Four 4 mm motor leads and a 24 mm tube in their midst pass through a hollow steel shaft in a welding robot's elbow, and twist there by up to 155 degrees each way, so the shaft needs a smooth lining that protects the leads from its steel edges. From its front face the shaft's bore is 40 mm for 15.5 mm, with a 1 mm chamfer at the mouth, then 41 mm to its rear end, 79.5 mm from the front; the lining goes in from the front, where the next casting leaves an opening 55 mm wide, and must stay put without tools or glue. The loads are only the rubbing of the leads, and 400 linings are needed each year.

Leads that rub for years want a slippery surface with as few breaks as possible, so the liner is one piece of acetal, turned from tube.

The tube and one lead take 12 + 4 = 16 mm of radius. A 36 mm bore gives 18, so the leads can shift as they twist. Outside it is 39.8 mm, and 39.9 mm near the front, which leaves a 1.9 mm wall.

The shaft's own step holds it. A ridge of 40.8 mm, with a 2 mm slope on its leading side, is squeezed by 0.8 / 40 = 2% on its way through the narrow bore and springs out behind it. A 48 mm collar stops the liner at the front, with 0.2 mm of play between collar and ridge.

A closed ring, though, couldn't be pushed in by hand: at 2800 MPa, 2% makes 56 MPa round the wall, which takes a pressure of 56 x 1.9 / 19 = 5.6 MPa. About 9 mm of the tube's length gives way with the ridge, so the bore presses on it with 5.6 x 3.14 x 40 x 9 = 6300 N. On a slope of 0.5 in 2 mm, with friction of 0.2, the push is about 0.45 x 6300 = 2800 N. So the liner has a slit 3 mm wide along its whole length, collar included, with its inner edges rounded by 0.3 mm. The ridge then closes by the 3.14 x 0.8 = 2.5 mm of girth that it must lose, and bends instead of being crushed. Even if the whole tube and the collar bend with it as one, their walls have a second moment of only 80.5 x 1.9³ / 12 + 2.5 x 6³ / 12 = 91 mm4, and 153 x 15 / 168 x 2.05² = 57 mm4 more because the middles of their sections, of 153 and 15 mm2, lie 2.05 mm apart: 148 mm4 in all. Closing the slit takes 2.5 x 2800 x 148 / (3 x 3.14 x 19³) = 16 N at its edges, for which the bore presses with 2 x 3.14 x 16 = 100 N in all, and the push is about 0.45 x 100 = 45 N. A 4 mm lead sinks less than 1 mm into the slit, so it stays off the steel.

The collar covers the shaft's front edge. At the rear the liner stands 1 mm out of the shaft, so the leads never touch the steel edge there either.

The part in CadQuery (millimetres):

```python
"""Roll liner. z runs forward along the shaft, whose front face lies at z = 97.5 and its rear end at z = 18."""

import cadquery as cq

LEAD = 0.5
ROLL_X = 92
GEAR_PLATE = (19, 29)
CABLE_BORE = 40

LINER_CATCH = 82
BARB = 0.4
SLIT, SLIT_EDGE = 3, 0.3  # lets the ridge close on its way in; rounding where the leads rub

REAR, SHOULDER, FRONT = GEAR_PLATE[0] - 2, ROLL_X + 5.5, ROLL_X + 8
BODY_R = (CABLE_BORE - 0.2) / 2
RIDGE_R = CABLE_BORE / 2 + BARB
GROOVE_R = (CABLE_BORE - 0.1) / 2
FLANGE_R = 48 / 2
BORE_R = 36 / 2

# half section (r, z), anticlockwise
profile = [
    (BORE_R + LEAD, REAR),
    (BODY_R - LEAD, REAR),
    (BODY_R, REAR + LEAD),
    (BODY_R, LINER_CATCH - 4),
    (RIDGE_R, LINER_CATCH - 2),
    (RIDGE_R, LINER_CATCH - 0.2),
    (GROOVE_R, LINER_CATCH - 0.2),
    (GROOVE_R, SHOULDER),
    (FLANGE_R - LEAD, SHOULDER),
    (FLANGE_R, SHOULDER + LEAD),
    (FLANGE_R, FRONT - LEAD),
    (FLANGE_R - LEAD, FRONT),
    (BORE_R + LEAD, FRONT),
    (BORE_R, FRONT - LEAD),
    (BORE_R, REAR + LEAD),
]

liner = cq.Workplane("XZ").polyline(profile).close().revolve(360, (0, 0), (0, 1))

# from end to end, through one side only
slit = cq.Workplane("XY", origin=(0, 0, 14)).box(30, SLIT, 90, centered=(False, True, False))
liner = liner.cut(slit)

liner = liner.edges("|Z").edges("<X").fillet(SLIT_EDGE)  # the slit's two edges in the bore

result = liner
```
